A user takes a towing frame out of a truck by drawing one pin at each of its four anchor posts. Between trips to the bed, that pin keeps the frame down and the post from turning.

- It passes through a 63.5 mm wide beam, a sleeve inside it and a 25.4 mm post. All their holes are 13.5 mm, in one line. The sleeve leaves 0.8 mm beside the post on each side.
- Lift in an emergency stop: 28 kN from the post, shared by the sleeve's two sides.
- It goes in and comes out by hand, from the outer side only, and cannot pass right through.
- A bought No. 3 hairpin clip, 2.4 mm wire for a 1/2 in pin, secures the inner end.
- Some play must remain for coats and for the socket's tolerance.
- Wet, salty, gritty surroundings.
- 8,000 a year.

Bent bar makes pin, stop and handle in one piece. The material is 12.7 mm bright C45, cut, cross drilled, bent and zinc plated. It leaves 0.8 mm of play in the holes.

The sleeve supports the pin right beside the post, so it works in double shear: 28 kN / (2 × 126.7 mm²) = 110 MPa.

The straight shank is 84 mm long. That covers 5 mm between bend and beam, the beam's 63.5 mm, 7.5 mm to the clip's hole and 8 mm from there to the tip. The hole is 2.9 mm, half a millimetre over the clip's wire, and lies far from the bend, so bending does not distort it.

The bend turns 45 degrees at a radius of 25 mm, about two bar diameters, and a 39 mm straight gives the fingers a hold. The bend cannot follow the shank through the beam, so it is also the stop. Chamfers of 1.5 mm on both ends help the tip to find the holes.

CAD program (FreeCAD, mm):

```python
"""Release pin."""

import math

import FreeCAD as App
import Part
from FreeCAD import Vector

INCH = 25.4
RELEASE_PIN = dict(d=0.5 * INCH, shank=84, radius=25, angle=45, handle=39, hole=2.9, hole_at=8, hole_turn=0)
PIN_CHAMFER = 1.5


def bent_pin(d, shank, radius, angle, handle, hole, hole_at, hole_turn):
    """The shank lies along -x from the origin, where the handle starts to bend down."""
    a = math.radians(angle)
    straight = Part.makeCylinder(d / 2, shank, Vector(-shank, 0, 0), Vector(1, 0, 0))
    section = Part.Face(Part.Wire(Part.makeCircle(d / 2, Vector(0, 0, 0), Vector(1, 0, 0))))
    bend = section.revolve(Vector(0, 0, -radius), Vector(0, 1, 0), angle)
    grip = Part.makeCylinder(
        d / 2,
        handle,
        Vector(radius * math.sin(a), 0, -radius * (1 - math.cos(a))),
        Vector(math.cos(a), 0, -math.sin(a)),
    )
    pin = straight.multiFuse([bend, grip]).removeSplitter()
    end_edges = [e for f in pin.Faces if isinstance(f.Surface, Part.Plane) for e in f.Edges]
    pin = pin.makeChamfer(PIN_CHAMFER, end_edges)

    turn = math.radians(hole_turn)
    hole_axis = Vector(0, -math.sin(turn), math.cos(turn))
    hole_centre = Vector(hole_at - shank, 0, 0)
    cross_hole = [Part.makeCylinder(hole / 2, d, hole_centre, way) for way in (hole_axis, -hole_axis)]
    return pin.cut(cross_hole)


result = bent_pin(**RELEASE_PIN)
Part.show(result)
```
